This is the outer skin of the locking leaf in a pair of rear cabinet doors, 1,000 a year. Origin: cabinet centreline, rear frame face, mid-height; outward is negative y.

- Space: x from 0 to 300, z from −950 to 975.
- Hinge pins at x = 289.65, y = −16.65. Fixed knuckles 46 mm high and their 96 mm high feet are centred at z = ±780; allow 4 mm each way. Hinge plates welded inside reach in to x = 257.6.
- The other leaf has a lip behind this one, its face at y = −4.2.
- An 18 mm stiffening tube inside covers x = 3.8 to 21.8.
- Handle: spindle at x = 35, z = 55; 20 mm boss; 18 × 50 mm box 88 mm lower; M4 screws 22 above, 22 below and 122 below. Its seat is 36 × 170 mm, starting 36 above.
- Rod guides mount at x = 48, at z = 799, 264, −236 and −771.
- Two rod eyes are welded inside at x = 35; their feet are 24 mm wide and cover z = 936 to 951 and −928 to −913. An earth stud with a 13 mm flange is welded inside at x = 262, z = 905.
- Perforated area at least 70% open; no entry for a 12.5 mm probe.

Air decides the hole shape. Hexagons 9 mm across flats with 1.25 mm webs are 77% open, and they stop the probe. The skin is 1.2 mm DC01 steel, punched with a cluster tool, folded, and powder-coated after welding.

The field runs from x = 24 to 247, between the tube and the hinge plates. Solid patches remain under the handle and the four rod guides, where screws and welds need metal. Counting them, about 72% of the field is still open.

The leaf spans x = 1.5 to 299 and z = −947 to 975, which leaves 3 mm at the bottom. All four edges fold back about 20 mm for stiffness. The meeting edge ends at y = −4.2, so it closes on the other leaf's lip.

Notches 54 mm high clear the knuckles, and 104 mm ones in the folded edge clear the hinge feet. The handle's round and rectangular holes have 0.5 mm of clearance, which locates it and stops it turning.

The part in build123d (millimetres):

```python
"""Rear lock door."""

from math import sqrt
from build123d import *

THIN = 1.2
RELIEF = 1  # a flange stops this far short of the next bend
CLEAR = {4: 4.5, 5: 5.5, 6: 6.6, 10: 11}
WIDTH = 600
HEIGHT = 1950
SIDE = WIDTH / 2
POST_D = 70
PLINTH_H = 25
DOOR_X = SIDE - 1
DOOR_Y = -24
DOOR_BACK = -4
DOOR_R = 5
DOOR_H = HEIGHT - PLINTH_H - 3
DOOR_Z = (HEIGHT - DOOR_H) / 2
BUMPER = 3
MEET, ASTRAGAL = 1.5, 11
HEX, WEB = 9, 1.25
PITCH = HEX + WEB
ROW = PITCH * sqrt(3) / 2
FIELD_H = 1842
LEAF_FIELD = (24, 247)
HINGE_Z = 780
KNUCKLE = 46
HINGE_FOOT = 96
HINGE_FLOAT = 4
SPINDLE_Z = 55
REAR_LOCK = 35
SEAT_W = 36
SEAT_L = 170
SEAT_TOP = 36
BARREL = -88
HANDLE_SCREWS, HANDLE_BOX, HANDLE_BOSS = (22, -22, -122), (18, 50), 20
GUIDES = [DOOR_Z + z for z in (785, 250, -250, -785)]
GUIDE_W = 30
Z = Vector(0, 0, 1)
O = [(0, 0)]


def at_x(x):
    return Plane.YZ.offset(x)


def at_y(y):
    return Plane.XZ.offset(-y)


def at_z(z):
    return Plane.XY.offset(z)


def grid(us, vs):
    return [(u, v) for u in us for v in vs]


def both(*sizes):
    return [s * size for size in sizes for s in (-1, 1)]


def spaced(count, pitch):
    return [(i - (count - 1) / 2) * pitch for i in range(count)]


def rounded(corners, radii):
    """Straight lines through the corners, with an arc at each."""
    here = corners[0]
    for p, q, r in zip(corners[1:], corners[2:], radii):
        a, b = (p - here).normalized(), (q - p).normalized()
        reach = r * (b - a).length / (b + a).length
        Line(here, p - a * reach)
        TangentArc(p - a * reach, here := p + b * reach, tangent=a)
    Line(here, corners[-1])


def faces_of(t, corners, radii=None):
    """Corners and radii of both faces of bent sheet; the metal lies to the left of the given corners."""
    near = [Vector(c) for c in corners]
    left = [Z.cross(b - a).normalized() for a, b in zip(near, near[1:])]
    far = [p + (a + b) * t / (1 + a.dot(b)) for p, a, b in zip(near, left[:1] + left, left + left[-1:])]
    bends = [(r, a.cross(b).Z > 0) for r, a, b in zip(radii or [t] * len(left), left, left[1:])]
    return (near, [r + t * outside for r, outside in bends]), (far, [r + t * (not outside) for r, outside in bends])


def fold(plane, t, corners, length, radii=None):
    """Adds a bent section, half of its length to each side of the plane."""
    (near, near_radii), (far, far_radii) = faces_of(t, corners, radii)
    with BuildSketch(plane.offset(-length / 2)) as section:
        with BuildLine():
            rounded(near, near_radii)
            rounded(far, far_radii)
            Line(near[0], far[0])
            Line(near[-1], far[-1])
        make_face()
    extrude(section.sketch, length, dir=plane.z_dir)


def pad(plane, height, places, shape, *sizes, mode=Mode.ADD, taper=0, **how):
    """Extrudes a shape from the plane at each place."""
    with BuildSketch(plane) as shapes:
        with Locations(*places):
            shape(*sizes, **how)
    extrude(shapes.sketch, abs(height), dir=plane.z_dir * height, taper=taper, mode=mode)


def punch(plane, depth, places, shape, *sizes, **how):
    """Cuts a shape at each place, so deep to each side of the plane."""
    pad(plane.offset(-depth), 2 * depth, places, shape, *sizes, mode=Mode.SUBTRACT, **how)


def between(length, t):
    """Length of a flange between two bends."""
    return length - 2 * (2 * t + RELIEF)


def channel(a, b, base, edge):
    """Corners of a U from a to b, with its legs reaching from base to edge."""
    corners = [(a, edge), (a, base), (b, base), (b, edge)]
    return corners if edge > base else corners[::-1]


def swapped(corners):
    return [(v, u) for u, v in corners[::-1]]


def hexagon(flats, rotation=0):
    RegularPolygon(flats / 2, 6, major_radius=False, rotation=rotation)


def field(span, solid=()):
    """Rows of hexagons as (z, [x, ...]), clear of the solid patches (x, z, width, height)."""
    count, rows = int((span[1] - span[0] + WEB) / PITCH - 0.5), int((FIELD_H - HEX) / ROW) + 1
    free = lambda x, z: all(abs(x - a) > (w + HEX) / 2 or abs(z - b) > (h + HEX) / 2 for a, b, w, h in solid)
    return [(DOOR_Z + z, [x for u in spaced(count, PITCH) if free(x := sum(span) / 2 + u + (-1) ** j * PITCH / 4, DOOR_Z + z)])
            for j, z in enumerate(spaced(rows, ROW))]


def on_flat(x):
    return Pos(x, DOOR_Y, 0)


def hinge_edge():
    """Notches for the fixed hinge knuckles and their feet."""
    punch(at_x(DOOR_X), THIN + DOOR_R, grid([DOOR_Y / 2], both(HINGE_Z)), Rectangle, -DOOR_Y, KNUCKLE + 2 * HINGE_FLOAT)
    punch(at_x(DOOR_X), THIN, grid([DOOR_BACK], both(HINGE_Z)), Rectangle, 12, HINGE_FOOT + 2 * HINGE_FLOAT)


def handle_holes(x):
    punch(at_y(DOOR_Y), THIN, [(x, SPINDLE_Z)], Circle, HANDLE_BOSS / 2 + 0.25)
    punch(at_y(DOOR_Y), THIN, [(x, SPINDLE_Z + BARREL)], Rectangle, *[size + 0.5 for size in HANDLE_BOX])
    punch(at_y(DOOR_Y), THIN, [(x, SPINDLE_Z + z) for z in HANDLE_SCREWS], Circle, CLEAR[4] / 2)


def leaf_skin(lock):
    """The lock leaf shuts on a lip of the other one."""
    corners, radii = channel(MEET, DOOR_X, DOOR_Y, DOOR_BACK), [DOOR_R, DOOR_R]
    if lock:
        corners[0] = (MEET, -BUMPER - THIN)
    else:
        corners, radii = [(-ASTRAGAL, -BUMPER - THIN), (MEET, -BUMPER - THIN), *corners[1:]], [THIN, *radii]
    with BuildPart() as skin:
        fold(at_z(DOOR_Z), THIN, corners, between(DOOR_H, THIN), radii)
        fold(at_x((MEET + DOOR_X) / 2), THIN, swapped(channel(DOOR_Z - DOOR_H / 2, DOOR_Z + DOOR_H / 2, DOOR_Y, DOOR_BACK)),
             DOOR_X - MEET - 2 * (DOOR_R + THIN + RELIEF))
        hinge_edge()
        if lock:
            handle_holes(REAR_LOCK)
        else:
            mirror(about=Plane.YZ, mode=Mode.REPLACE)
    return skin.part


PATCHES = [(REAR_LOCK, SPINDLE_Z + SEAT_TOP - SEAT_L / 2, SEAT_W - 6, SEAT_L - 6), *[(REAR_LOCK + 5, z, GUIDE_W, GUIDE_W) for z in GUIDES]]
LOCK_ROWS = field(LEAF_FIELD, PATCHES)
skin = leaf_skin(True)
span = LEAF_FIELD
rows = LOCK_ROWS
place = on_flat

left, right = span[0] - WEB, span[1] + WEB
levels = [rows[0][0] - PITCH, *[z for z, _ in rows[4:-1:4]], rows[-1][0] + PITCH]
box = lambda low, high: Solid.make_box(right - left, POST_D, high - low, Plane((left, -POST_D, low)))
with BuildPart() as tool:
    pad(at_y(2 * THIN), 3 * THIN, O, hexagon, HEX, 30)

def outside(solid, low, high):
    seam = lambda c: min(c.X - left, right - c.X) > -0.01 and low - 0.01 < c.Z < high + 0.01 and min(c.X - left, right - c.X, c.Z - low, high - c.Z) < 0.01
    return Compound([face for face in solid.faces() if not seam(face.center(CenterOf.BOUNDING_BOX))])

faces, bands = outside(skin - box(levels[0], levels[-1]), levels[0], levels[-1]).faces(), {}
for low, high in zip(levels, levels[1:]):
    band = (skin & box(low, high)).moved(Pos(0, 0, -low))
    holes = tuple((x, round(z - low, 6)) for z, xs in rows if low <= z <= high for x in xs)
    kind = holes, round(band.volume), round(band.center().Z, 3)
    if kind not in bands:
        bands[kind] = outside(band - [Pos(0, 0, z) * place(x) * tool.part for x, z in holes], 0, high - low)
    faces += bands[kind].moved(Pos(0, 0, low)).faces()

result = Solid(Shell(faces))
```
